Between a saw's swivel reducer and the fork that carries its cutting head, this part sets the fork's top 58 mm below the reducer's output face, so that the head turns clear of the carriage. The reducer is 190 mm across its case, with a 150 mm output flange, a 46 mm bore full of leads and hoses, a 70 mm recess 6 mm deep and six M10 threads on a 110 mm circle; the fork's 22 mm top plate has a matching 70 mm bore and six through holes. Each neighbour also has an 8 mm blind pin hole on that circle, at the front, midway between two screws. The output face stands 15 mm below the case and 7 mm below the heads of the case's screws, and the ram's floor plate, level with that face, leaves a 198 mm opening round the axis. Peak torque is 720 N m, the head weighs about 240 kg, spray comes from below, and 60 are made a year.

Every interface is round and shares one axis, so I turn the part from C45 bar. Both ends can then be held concentric and parallel.

It is a 58 mm long spacer with a 46 mm bore that continues the reducer's. The bore's ends are chamfered so they don't cut the leads. A short spigot at each end, 0.04 mm under 70, centres reducer and fork.

Six M10 screws run from under the fork right through into the reducer, so one set clamps both joints. At 25 kN each and a friction of 0.12 they hold 6 × 25 × 0.12 × 55 = 990 N m, above the 720 N m peak.

An 8 mm hole, 12 mm deep, in each face takes a diamond pin. The spigots already centre, so the pins only fix the angle. The outside is 190 mm, like the case. It overhangs the output flange by 20 mm all round and shields its seal from spray. The outside is powder-coated.

The part in CadQuery (millimetres):

```python
"""Neck, drawn at its place in the machine, but with x from the carriage's middle: its axis is at x = 0, y = 1790, the reducer's output face at z = 1350, the fork's top at z = 1292, and the front is -y."""

import cadquery as cq

CLEARANCE = {3: 3.4, 4: 4.5, 5: 5.5, 6: 6.6, 8: 9, 10: 11, 12: 13.5, 16: 17.5, 20: 22}
PLAY = 0.04  # off a pilot or pin
C_Y = 1790
C_FACE = 1350
C_HOLLOW = 46
NECK_D = 190
FORK_Z = (1190, 1292)

NECK_PILOT = 70
HEAD_DOWEL_D = 8
HEAD_DOWEL_DEPTH = 12  # in each of its two pieces

low, pilot = FORK_Z[1], NECK_PILOT - PLAY

# (diameter, z) corners
profile = [
    (C_HOLLOW, low - 4), (C_HOLLOW + 4, low - 6), (pilot - 2, low - 6), (pilot, low - 5), (pilot, low),
    (NECK_D - 2, low), (NECK_D, low + 1), (NECK_D, C_FACE - 1), (NECK_D - 2, C_FACE),
    (pilot, C_FACE), (pilot, C_FACE + 4), (pilot - 2, C_FACE + 5), (C_HOLLOW + 4, C_FACE + 5), (C_HOLLOW, C_FACE + 3),
]

part = (
    cq.Workplane("XZ", origin=(0, C_Y, 0))
    .polyline([(d / 2, z) for d, z in profile])
    .close()
    .revolve(360, (0, 0, 0), (0, 1, 0))
)

# screw holes, and the dowel hole in the top face
part = (
    part.copyWorkplane(cq.Workplane("XY", origin=(0, C_Y, C_FACE)))
    .polarArray(110 / 2, 0, 360, 6)
    .hole(CLEARANCE[10])
    .pushPoints([(0, -55)])
    .hole(HEAD_DOWEL_D, HEAD_DOWEL_DEPTH)
)

# dowel hole in the bottom face
part = (
    part.copyWorkplane(cq.Workplane("XY", origin=(0, C_Y, low)))
    .pushPoints([(0, -55)])
    .circle(HEAD_DOWEL_D / 2)
    .cutBlind(HEAD_DOWEL_DEPTH)
)

result = part
```
